- Closes the lower end of the outermost pack of foil in a 400 V transformer coil, against dust and damp. The coil also stands on it.
- Datum: the coil's axis and lower end face. The foil's edge is 30 in from that face; wound insulating strip fills whatever depth the seal leaves.
- The pack is an oblong ring 4.5 wide, 283 x 495 outside with corners R68.5, between two thin insulating walls that run to the end face.
- At the middle of one short side the outer wall bulges by 7.9 round the fillers of a copper bar, which leaves the coil at its other end. The bulge is 118.6 wide at the foil and 82.6 at its crown. The fillers can end level with the strip and need covering too.
- Four silicone pads press on the end face, each on about 325 mm² of this seal with up to 0.9 kN by estimate.
- Room up to 40 °C, winding up to 100 K hotter, cleaned once a year.
- 900 a year.

A narrow ring between wound walls, never quite the same from coil to coil, is best closed by something that flows. I pour filled epoxy with the coil turned over. The two walls and the strip are the mould, so there is no tool and no gap to fit, and the resin bonds to all three.

It is poured level with the walls' rims, which gives the pads a flat face. Their load is 900 / 325 = 2.8 MPa, which is light for filled epoxy.

The seal is 8 deep. That leaves 22 of the 30 beside the foil for the wound strip, which keeps the liquid resin's floor well away from the copper edge.

In plan it is the pack's 4.5 wide ring with the bulge added, 7.9 deep and sloping in over 18 on each side. One pour thus covers the foil's end and the bar's fillers together. A plain ring would leave the fillers' ends open, with joints running up beside the bar. No opening is needed, as the bar doesn't come out at this end.

The model, in build123d:

```python
"""Outer end seal."""

from build123d import *

INCH = 25.4
LV_BORE = (101, 207, 28)  # sets the gap to the HV winding, for about 6.5% impedance
PACK_T = 4.5
DUCT = 13
WRAP_T = 1  # five turns of prepreg under the first turn of foil, and five over the last
PACK_AT = [WRAP_T + k * (PACK_T + DUCT) for k in range(3)]
SEAL_H = 8  # epoxy, poured on both ends of each pack
BAR_W = 3.25 * INCH  # the next stock busbar over 80
BAR_T = 5 * INCH / 16
BAR_CORNER = INCH / 16
LEAD_RAMP = 18  # a tapered filler on each side of a bar carries the wrap down to the foil, and a flat one closes the room under its foot
LEAD_ROOMS = {0: (PACK_AT[0], -BAR_T), 2: (PACK_AT[2] + PACK_T, BAR_T)}  # by pack: the offset of the foil that its bar lies on, and how far the bar stands off it


def ring(outline, inner, outer):
    """The band between two offsets of a coil's plan outline."""
    w, d, r = outline
    with BuildSketch() as band:
        RectangleRounded(2 * (w + outer), 2 * (d + outer), r + outer)
        RectangleRounded(2 * (w + inner), 2 * (d + inner), r + inner, mode=Mode.SUBTRACT)
    return band.sketch


def lead_room(at, bulge):
    """What a lead bar and its fillers take up at the rear, inside (-) or outside (+) the foil at an offset from the bore."""
    foil, crown = (BAR_W / 2 + LEAD_RAMP, LV_BORE[1] + at), (BAR_W / 2, LV_BORE[1] + at + bulge)
    ramp = [foil, crown] if bulge > 0 else [crown, foil]
    with BuildSketch() as room:
        Polygon(*ramp, *[(-x, y) for x, y in reversed(ramp)], align=None)
    return room.sketch


pack = 2
bar_y = None

with BuildPart() as seal:
    with BuildSketch():
        add(ring(LV_BORE, PACK_AT[pack], PACK_AT[pack] + PACK_T))
        add(lead_room(*LEAD_ROOMS[pack]))
        if bar_y:
            with Locations((0, bar_y)):
                RectangleRounded(BAR_W, BAR_T, BAR_CORNER, mode=Mode.SUBTRACT)
    extrude(amount=SEAL_H)

result = seal.part
```
